The forearm's outer end: it links the arm tube to the wrist joint and carries the disruptor. Measure from the wrist's axis and from M, the joint module's mounting face, plus toward the hand.

- Module: 62 mm body ahead of M, 74 mm flange with eight M3 screws on 68.5, 54 mm of room behind M.
- Hand: starts at +20; its 70 mm ring runs in a 70 x 78 x 4 lip seal.
- Back cap: 82 mm across, spigot 75 x 12 with O-ring, five radial M3 screws.
- Tube collar: meets you 240 mm from the axis, centred at -10, with four M4 at ±24.5 x ±18.5 and two 3 mm dowels at ±19.
- Two tool saddles on top, 48 and 232 mm out, each on M6 screws at 0 and -20.
- Underneath, a 12 mm plug socket 130 mm out, at -2.

Cables run through from tube to module. Bending at the collar is 30 N m. IP65, light, 60 a year.

Seats for bearing body, seal and cap must share one axis, and the saddles need solid metal, so this is one 6061 block milled from both sides.

The wrist end is an 82 mm drum, 72 long. A 75 mm bore from the back takes the module, a 62 mm bore centres it, and the seal sits in the front rim at +18, 2 mm short of the hand.

The rest is a 58 x 46 mm bar. At 30 N m its walls see only about 2 MPa, so I hollow it with a 167 x 44 mm pocket, which saves roughly 0.77 kg. The walls stay 7 mm and the floor 3. The pocket stops short of both ends, and that solid metal takes the saddles' M6 threads, 15 deep. A recessed cover closes it and gives access to the cables. Cover and collar meet this part on plain faces, so both go on with liquid gasket to keep IP65.

An 18 mm way runs from the collar's face to the module for the cables. The collar's dowels are pressed in here, in reamed 2.98 mm holes.

The part in build123d (millimetres):

```python
"""Forearm housing."""

import math
from collections import namedtuple
from functools import cache
from build123d import *

def polar(radius, angle, centre=(0, 0)):
    return centre[0] + radius * math.cos(math.radians(angle)), centre[1] + radius * math.sin(math.radians(angle))


def ring(diameter, count, first=0, centre=(0, 0)):
    return [polar(diameter / 2, first + 360 * k / count, centre) for k in range(count)]


def grid(xs, ys):
    return [(x, y) for x in xs for y in ys]


PITCH = {2.5: 0.45, 3: 0.5, 4: 0.7, 5: 0.8, 6: 1, 8: 1.25, 10: 1.5, 12: 1.75, 16: 2}
CLEAR = {3: 3.4, 4: 4.5, 5: 5.5, 6: 6.6, 8: 9}
LEAD = 0.5  # lead-in chamfer of bores and spigots
TIGHT = 0.02  # off a hole that a dowel is pressed into
Module = namedtuple("Module", "body flange circle screw reach output out_circle out_screw stator stack air brake")
MODULES = {25: Module(85, 99, 92, 4, 49, 62, 46, 6, 78, 18, 46, 50),
           20: Module(70, 82, 76.5, 3, 39, 50, 38, 4, 50, 20, 30, 39),
           17: Module(62, 74, 68.5, 3, 21, 44, 32, 4, 50, 14, 30, 37)}
DOWEL = 3
DOWEL_IN = 5
CAP_SCREW = 4.5
CAP_ANGLES = range(60, 360, 60)
CAP_MOUTH = (0.8, 6.8, 1.2)
FOREARM_Z = -68
COLLAR_SCREWS, COLLAR_DOWELS = grid((-24.5, 24.5), (-18.5, 18.5)), grid((-19, 19), [0])  # the screws stand outside the bonded socket
HOUSING_LENGTH, HOUSING_HALF, HOUSING_Z = 240, 29, (-91, -45)
HOUSING_POCKET = (-222, -55)
HOUSING_WAY = 18
HOUSING_WIRE_Z = FOREARM_Z - 3
DRUM_R, DRUM_Z, WRIST_MOUNT_Z = 41, (-112, -40), -58
WRIST_SEAL = (78, 70, 4)
HOUSING_COVER_X, HOUSING_COVER, HOUSING_SCREWS = (-235, -43), 2, grid((-228.5, -48.5), (0,))
FIRING_SOCKET_X = -130
HOLDERS_X = (-232, -48)
HOLDER_SCREWS = (-58, -78)
ACROSS_X, ACROSS_Y = Plane.YZ, Plane.XZ  # their normals are +x and -y
FROM_ABOVE = Plane((0, 0, 0), (1, 0, 0), (0, 1, 0))  # normal +y; its own y is -z
CENTRE, CUT, ADD = ((0, 0),), Mode.SUBTRACT, Mode.ADD


def outline(*corners):
    """A polygon; a corner's third number is its radius."""
    with BuildSketch() as sketch:
        Polygon(*[c[:2] for c in corners], align=None)
        for x, y, radius in [c for c in corners if len(c) > 2]:
            fillet(sketch.vertices().sort_by_distance((x, y, 0))[0], radius)
    return sketch.sketch


def oblong(x0, x1, y0, y1, radius=0):
    return outline(*[(x, y, radius) if radius else (x, y) for x, y in ((x0, y0), (x1, y0), (x1, y1), (x0, y1))])


def wrapped(*circles):
    """What a string stretched round the circles (x, y, radius) encloses; they are given anticlockwise."""
    spans = []
    for a, b in zip(circles, circles[1:] + circles[:1]):
        out = math.degrees(math.atan2(b[1] - a[1], b[0] - a[0]) - math.acos((a[2] - b[2]) / math.dist(a[:2], b[:2])))
        spans.append((polar(a[2], out, a), polar(b[2], out, b), out))
    with BuildSketch() as sketch:
        with BuildLine():
            for (start, end, out), (following, _, onward), circle in zip(spans, spans[1:] + spans[:1], circles[1:] + circles[:1]):
                Line(start, end)
                ThreePointArc(end, polar(circle[2], out + (onward - out) % 360 / 2, circle), following)
        make_face()
    return sketch.sketch


def slab(sketch, z0, z1, on=Plane.XY, mode=ADD):
    extrude(on.offset(min(z0, z1)) * sketch, amount=abs(z1 - z0), dir=on.z_dir, mode=mode)


def rod(d, z0, z1, at=CENTRE, on=Plane.XY, mode=ADD):
    with Locations(*[on.location * Pos(x, y, (z0 + z1) / 2) for x, y in at]):
        Cylinder(d / 2, abs(z1 - z0), mode=mode)


def hole(d, z0, z1, at=CENTRE, on=Plane.XY):
    rod(d, z0, z1, at, on, CUT)


def turn(*corners, at=CENTRE, on=Plane.XY, mode=ADD):
    """A profile of (diameter, z) revolved; a corner's third number is its chamfer."""
    points = []
    for before, corner, after in zip(corners[-1:] + corners[:-1], corners, corners[1:] + corners[:1]):
        here = Vector(corner[0] / 2, corner[1])
        points += [here + (Vector(o[0] / 2, o[1]) - here).normalized() * corner[2] for o in (before, after)] if len(corner) > 2 else [here]
    profile = outline(*[(p.X, p.Y) for p in points])
    for x, y in at:
        place = on.location * Pos(x, y)
        revolve(place * Plane.XZ.location * profile, Axis(place.position, on.z_dir), mode=mode)


def seat(d, mouth, bottom, at=CENTRE, on=Plane.XY):
    """A bore with a lead-in at its mouth."""
    turn((0, mouth), (d + 2 * LEAD, mouth), (d, mouth + math.copysign(LEAD, bottom - mouth)), (d, bottom), (0, bottom), at=at, on=on, mode=CUT)


def tapped(size, mouth, bottom, at=CENTRE, on=Plane.XY):
    """A blind tapped hole; its core hole goes two pitches further."""
    hole(size, mouth, bottom, at, on)
    hole(round(size - PITCH[size] + 0.01, 1), bottom, bottom + math.copysign(2 * PITCH[size], bottom - mouth), at, on)


def reamed(d, mouth, bottom, at=CENTRE, on=Plane.XY):
    """A blind reamed hole; its pilot hole goes 1 further."""
    hole(d, mouth, bottom, at, on)
    hole(round(d - 0.2 + 0.01, 1), bottom, bottom + math.copysign(1, bottom - mouth), at, on)


def sunk(size, face, through, at=CENTRE, on=Plane.XY):
    """A clearance hole, countersunk for ISO 10642."""
    top = round(2.24 * size + 0.1, 1)
    turn((0, face), (top, face), (CLEAR[size], face + math.copysign((top - CLEAR[size]) / 2, through - face)), (CLEAR[size], through), (0, through), at=at, on=on, mode=CUT)


def radial(angle, z=0):
    """The plane on the z axis whose normal points outward at that angle."""
    return Plane((0, 0, z), (*polar(1, angle + 90), 0), (*polar(1, angle), 0))


def mount_screws(size):
    return ring(MODULES[size].circle, 8, 22.5)


def room(size):
    """The bore that a module slides into."""
    return MODULES[size].flange + 1


def capped_bore(size, radius, rim, floor):
    """The room that a joint cap closes, with the cap's screw holes in its mouth."""
    mouth, screws = [rim + math.copysign(depth, floor - rim) for depth in (CAP_MOUTH[1], CAP_SCREW)]
    seat(room(size) + CAP_MOUTH[0], rim, mouth)
    turn((0, mouth), (room(size) + CAP_MOUTH[0], mouth), (room(size), mouth + math.copysign(CAP_MOUTH[2], floor - rim)), (room(size), floor), (0, floor), mode=CUT)
    for angle in CAP_ANGLES:
        sunk(3, radius, radius - 6, on=radial(angle + 180 * (size == 17), screws))


def stadium(x0, x1, half):
    return wrapped((x0 + half, 0, half), (x1 - half, 0, half))


@cache
def make_forearm_housing():
    """The flat end of the forearm and the wrist's drum. The origin lies on the wrist's axis, 58 from M toward the hand (M is at z = -58).

    z points toward the hand, y up, and the tube lies toward -x.
    """
    joint, (back, face), end = MODULES[17], HOUSING_Z, -HOUSING_LENGTH
    with BuildPart() as housing:
        with BuildSketch() as side:
            Circle(DRUM_R)
            add(oblong(end, 0, -HOUSING_HALF, HOUSING_HALF))
            fillet([v for v in side.vertices() if -DRUM_R < v.X < 0], 10)
        slab(side.sketch, back, face)
        rod(2 * DRUM_R, *DRUM_Z)
        slab(stadium(*HOUSING_COVER_X, 26), face - HOUSING_COVER, face, mode=CUT)
        slab(stadium(*HOUSING_POCKET, 22), back + 3, face, mode=CUT)
        capped_bore(17, DRUM_R, DRUM_Z[0], WRIST_MOUNT_Z)
        seat(joint.body, WRIST_MOUNT_Z, DRUM_Z[1])
        seat(WRIST_SEAL[0], DRUM_Z[1], DRUM_Z[1] - WRIST_SEAL[2])
        hole(WRIST_SEAL[1] + 3, DRUM_Z[1], DRUM_Z[1] - WRIST_SEAL[2] - 1)
        tapped(joint.screw, WRIST_MOUNT_Z, WRIST_MOUNT_Z + 9, mount_screws(17))
        tapped(3, face - HOUSING_COVER, face - 9, HOUSING_SCREWS)
        hole(HOUSING_WAY, end, -25, [(0, HOUSING_WIRE_Z)], ACROSS_X)
        tapped(4, end, end + 10, [(y, FOREARM_Z + z) for y, z in COLLAR_SCREWS], ACROSS_X)
        reamed(DOWEL - TIGHT, end, end + DOWEL_IN, [(y, FOREARM_Z + z) for y, z in COLLAR_DOWELS], ACROSS_X)
        tapped(6, HOUSING_HALF, HOUSING_HALF - 15, [(x, -z) for x in HOLDERS_X for z in HOLDER_SCREWS], FROM_ABOVE)
        hole(12, 0, HOUSING_HALF, [(FIRING_SOCKET_X, FOREARM_Z + 8)], ACROSS_Y)
    return housing.part


result = make_forearm_housing()
```
